- A thumb moves this part along the underside of a hand-held toy to work an on-off switch inside.
- Datum: inner face of the housing floor at mid travel; y along the travel, z outward.
- Floor 0.85 mm thick, opening 2.3 × 5.5 mm with the long side along y.
- Switch lever: 0.9 × 0.9 mm, top at z −0.05, travel 1.5 mm with its own detents and end stops. The switch body's top is at z −0.95.
- The lever, and not the opening, must stop the motion.
- The opening should stay covered in both positions.
- Housing wall: 2.4 mm to one side of the axis.
- Fitted from inside before the switch, and must not fall out. Indoors, 1.5 m drops.
- 200,000 a year.

The switch already has detents and stops, so the slider only has to carry the thumb's push to the lever. A 1.1 mm square pocket takes the 0.9 mm lever with 0.2 mm of play and overlaps it by 0.75 mm.

The knob is 2 × 3.6 mm. In a 5.5 mm opening it could move 1.9 mm, so at each end of the 1.5 mm travel 0.2 mm remains, or 0.1 mm once the lever's play is taken up, and the lever stops first. It stands 1.4 mm proud with an arched top for the thumb.

The flange is 3 × 7 mm. At either end of travel its trailing edge just reaches the end of the opening, so the slot stays covered to within the 0.1 mm of lever play, and the flange keeps the slider in. At 0.8 mm thick it runs 0.15 mm above the switch body.

PP slides easily on a plastic floor. It is injection moulded, parted at the face of the flange, with a core pin for the pocket.

The model, in CadQuery:

```python
"""Power slider. Slides along y. Origin: the face of the flange that runs on the shell."""

import cadquery as cq

WALL = 0.85
DRAFT = 1
SLIDER_L = 3.6
SLIDER_W = 2
SLIDER_PROUD = 1.4
SLIDER_FLANGE_L = 7
SLIDER_FLANGE_W = 3
SLIDER_FLANGE_T = 0.8
LEVER_W = 0.9
PLAY = 0.2  # of the lever in its pocket, both sides together


def hanging(z):
    """A sketch plane that faces down; its y is reversed."""
    return cq.Plane(origin=(0, 0, z), xDir=(1, 0, 0), normal=(0, 0, -1))


def rounded_rect(width, length, radius):
    return cq.Sketch().rect(width, length).vertices().fillet(radius)


crown = (
    cq.Workplane("YZ")
    .center(0, WALL + SLIDER_PROUD - 0.7 * SLIDER_L)
    .circle(0.7 * SLIDER_L)
    .extrude(SLIDER_W, both=True)
)
flange = (
    cq.Workplane(hanging(0))
    .placeSketch(rounded_rect(SLIDER_FLANGE_W, SLIDER_FLANGE_L, 0.6))
    .extrude(SLIDER_FLANGE_T, taper=3 * DRAFT)
)
pocket = (
    cq.Workplane("XY")
    .workplane(offset=-SLIDER_FLANGE_T)
    .rect(LEVER_W + PLAY, LEVER_W + PLAY)
    .extrude(1, taper=DRAFT)
)

slider = (
    cq.Workplane("XY")
    .placeSketch(rounded_rect(SLIDER_W, SLIDER_L, 0.5))
    .extrude(WALL + SLIDER_PROUD, taper=DRAFT)
    .intersect(crown)
    .union(flange)
    .cut(pocket)
)

result = slider
```
